Front tyre for a robotic mower that climbs 25 degree slopes on damp grass. Two per mower, 60,000 a year.

The wheel's axis is 100 mm above the ground. Measure across the wheel from the tyre's mid-plane, outward positive. The rim, in glass-filled nylon, has a seat of radius 83.5 mm at −20.5, growing to 84.2 at +15.5. There it steps up to a ring of radius 87 that runs to +20.5 and stays visible from outside. Ten keys on the seat, 4 mm wide, reach radius 86 and run from −20.5 to +15.5.

The body comes within 21.8 mm of the mid-plane on the inside, and the arch leaves a radius of 102 at full spring travel.

One wheel may carry 130 N, and the motor stalls at 12 N m. Soil, sun and frost. The tyre must never creep on its rim.

Grip on damp grass comes from edges that dig in, so the tread is paddles: two rows of 24, 9 mm high, from a band of radius 91 to the full 100. Each tapers from about 8 mm at its root to 2.6 at its tip, which lets it bite yet stand up to the drive. The rows are staggered by half a pitch, so a new edge meets the ground every 13 mm and the wheel rolls more evenly.

I mould the tyre in TPE directly over the rim. At 60,000 a year that saves a fitting step, and the rubber fills the spaces round the ten keys. At stall each key takes 12 N m / 0.085 m / 10 = 14 N on about 70 mm², or 0.2 MPa, so the drive doesn't depend on adhesion.

The sideways hold does. The seat and the keys narrow toward the inside, so nothing in the shapes stops the tyre from sliding inward, and after 1.3 mm it would rub on the body. Across a 25 degree slope the ground pushes the lower tyre that way with up to 130 N × tan 25° = 61 N. So I choose a TPE grade made to bond to glass-filled nylon, and mould it onto clean, dry rims. Over the seat's 19,000 mm² that bond carries only 0.003 MPa.

The band is about 7 mm thick on the seat and 4 over the ring, whose edge stays bare. The width is 41 mm, which leaves 1.3 mm to the body.

The model, in CadQuery:

```python
"""Tyre. Two staggered rows of paddles; it is moulded onto the rim, in a TPE that bonds to the rim's nylon."""

import math
import cadquery as cq

SMALL_COVE, ROOT = 1, 0.75  # inside corners of mouldings: between light or close walls, and at ribs, bosses and seats
LEAST_DRAFT = 0.6
WHEEL_R = 100
TYRE_W = 41
LUGS, SPOKES, BAND_R, RING_R = 24, 5, 91, 87
RING_Z = 15.5
TYRE_SEAT = [(83.5, -TYRE_W / 2), (84.2, RING_Z), (RING_R, RING_Z), (RING_R - 0.1, TYRE_W / 2)]


def around(count, body, start=0):
    shape = body.val()
    turned = [shape.rotate(cq.Vector(0, 0, 0), cq.Vector(0, 0, 1), start + k * 360 / count) for k in range(count)]
    return cq.Workplane(obj=cq.Compound.makeCompound(turned))


def make_rim():
    """The outside of the rim, where the tyre sits."""
    half = TYRE_W / 2
    rim = (
        cq.Workplane("XZ")
        .polyline([(0, -half), *TYRE_SEAT, (0, half)])
        .close()
        .revolve(360, (0, 0, 0), (0, 1, 0))
        .edges(cq.selectors.RadiusNthSelector(1))
        .fillet(SMALL_COVE)
    )
    # keys that drive the tyre
    key = (
        cq.Workplane(cq.Plane(origin=(84, 0, RING_Z), xDir=(1, 0, 0), normal=(0, 0, -1)))
        .rect(4, 4)
        .extrude(RING_Z + half, taper=LEAST_DRAFT)
    )
    rim = rim.union(around(2 * SPOKES, key, 18))

    def is_root(edge):
        spot = edge.Center()
        on_ledge = abs(spot.z - RING_Z) < 0.01
        on_wall = edge.geomType() != "LINE" and math.hypot(spot.x, spot.y) < 85
        return on_ledge or on_wall

    return rim.edges("not (%CIRCLE or <Z)").filter(is_root).fillet(ROOT)


half = TYRE_W / 2
paddle = (
    cq.Workplane("XY")
    .polyline([(BAND_R - 1.5, -4.6), (WHEEL_R, -1.3), (WHEEL_R, 1.3), (BAND_R - 1.5, 4.6)])
    .close()
    .extrude(half, taper=LEAST_DRAFT)
)
tyre = (
    cq.Workplane("XZ")
    .polyline([(0, -half), (BAND_R - 0.4, -half), (BAND_R, 0), (BAND_R - 0.4, half), (0, half)])
    .close()
    .revolve(360, (0, 0, 0), (0, 1, 0))
    .union(around(LUGS, paddle))
    .union(around(LUGS, paddle.mirror("XY"), 180 / LUGS))
    .cut(make_rim())
)

result = tyre
```
